Under each rear motor of our quadcopter there must be a foot that also carries a radio antenna. 200 a year.

Take the motor axis as datum, with x outward along the arm. The foot meets the arm's flat underside, 9 mm above the ground. Four M3x12 screws on a 16 mm circle, at 45 degrees to x, come up through foot and arm (5.5 mm thick) into the motor's base, which is threaded for 3.5 mm and must not be overrun. Their heads are 5.7 mm across and 1.7 high.

The antenna is a T: a hub 4.4 mm across and 29 long, lying crosswise, with thin rods beyond it. Its 1.2 mm lead leaves toward the body along the arm. The hub must be held without glue and stay replaceable.

A hard landing may bring 400 N on one foot. Our printers take no soft plastics.

Screw length fixes the first dimension: 12 - 5.5 - 3.5 leaves a 3 mm web under the heads. Below it the screws sit in open bays 6.2 mm wide, so the heads stay more than 4 mm off the ground and a key reaches them.

The foot is about 32 x 23 mm at the arm and tapers to 86 % at the sole. At the weakest height, between the bays and the antenna's channel, some 250 mm² remains, so 400 N gives about 1.6 MPa. Sintered PA12 bears that easily, though it cushions little.

The antenna lies in a crosswise channel 4.4 mm wide, open toward the arm. Four small ribs narrow it to 4.1 mm and pinch the hub, so no glue is needed. Once the foot is screwed on, the arm closes the channel. The channel's floor is 3.8 mm above the ground, which protects the hub on landing.

A 2.4 mm groove leads the cable out toward the body. Channel, groove and bays are all open, so loose powder comes out easily.

The part in build123d (millimetres):

```python
"""Rear foot. A foot with a channel that grips a T antenna, and a groove for its lead."""

import math
from build123d import *

FOOT_H = 9
M3_HOLE = 3.2
M3_HEAD_ROOM = 6.2
MOTOR_PCD = 16  # the standard M3 pattern of 22xx motors
GRIP = 0.3
FOOT_EDGE = [(-17.5, 5, 2), (-9, 11.6, 3), (8, 11.6, 3), (14.5, 4.5, 2)]
FOOT_TAPER, FOOT_WEB, FOOT_SOLE_R, RIB_R, RIB_Y = 0.86, 3, 1.5, 0.6, 9
DIPOLE_Z = 6
DIPOLE_HUB_D = 4.4
UP = (Align.CENTER, Align.CENTER, Align.MIN)
CORNERS = [(1, -1), (1, 1), (-1, 1), (-1, -1)]  # signs of x and y in the foot's four quarters


def rounded(corners):
    """A sketch through (x, y, radius) corners."""
    points = [c[:2] for c in corners]
    if sum(a[0] * b[1] - b[0] * a[1] for a, b in zip(points, points[1:] + points[:1])) < 0:
        points.reverse()
    with BuildSketch() as sketch:
        Polygon(*points, align=None)
        for x, y, radius in corners:
            if radius:
                fillet(sketch.vertices().sort_by_distance((x, y, 0))[0], radius)
    return sketch.sketch


def four(x, y):
    return [(sx * x, sy * y) for sx, sy in CORNERS]


MOTOR_SCREWS = four(MOTOR_PCD / math.sqrt(8), MOTOR_PCD / math.sqrt(8))


def plain_foot(sole_radius):
    with BuildPart() as foot:
        for z, size in ((0, FOOT_TAPER), (FOOT_H - 1, 1), (FOOT_H, 1)):
            with BuildSketch(Plane.XY.offset(z)):
                add(rounded([(u * size, v * size, r) for u, v, r in FOOT_EDGE + [(u, -v, r) for u, v, r in FOOT_EDGE[::-1]]]))
        loft(ruled=True)
        fillet(foot.edges().group_by(Axis.Z)[0], sole_radius)
        with BuildSketch():
            with PolarLocations(MOTOR_PCD, 4, 45):
                SlotCenterToCenter(MOTOR_PCD, M3_HEAD_ROOM)  # the screw heads lie in open bays
        extrude(amount=FOOT_H - FOOT_WEB, mode=Mode.SUBTRACT)
        with Locations(*MOTOR_SCREWS):
            Hole((M3_HOLE + 0.2) / 2)
    return foot.part


with BuildPart() as foot:
    add(plain_foot(FOOT_SOLE_R / 3))
    with BuildSketch(Plane.XZ):
        with Locations((0, DIPOLE_Z + FOOT_H / 2)):
            SlotCenterToCenter(FOOT_H, DIPOLE_HUB_D, rotation=90)
    extrude(amount=MOTOR_PCD, both=True, mode=Mode.SUBTRACT)
    with Locations(*[(x, y, DIPOLE_Z - 2) for x, y in four((DIPOLE_HUB_D - GRIP) / 2 + RIB_R, RIB_Y)]):
        Cylinder(RIB_R, FOOT_H - DIPOLE_Z + 2, align=UP)  # ribs pinch the antenna's hub
    with Locations((-MOTOR_PCD, 0, DIPOLE_Z - 1.2)):
        Box(2 * MOTOR_PCD, 2.4, FOOT_H, align=UP, mode=Mode.SUBTRACT)

result = foot.part
```
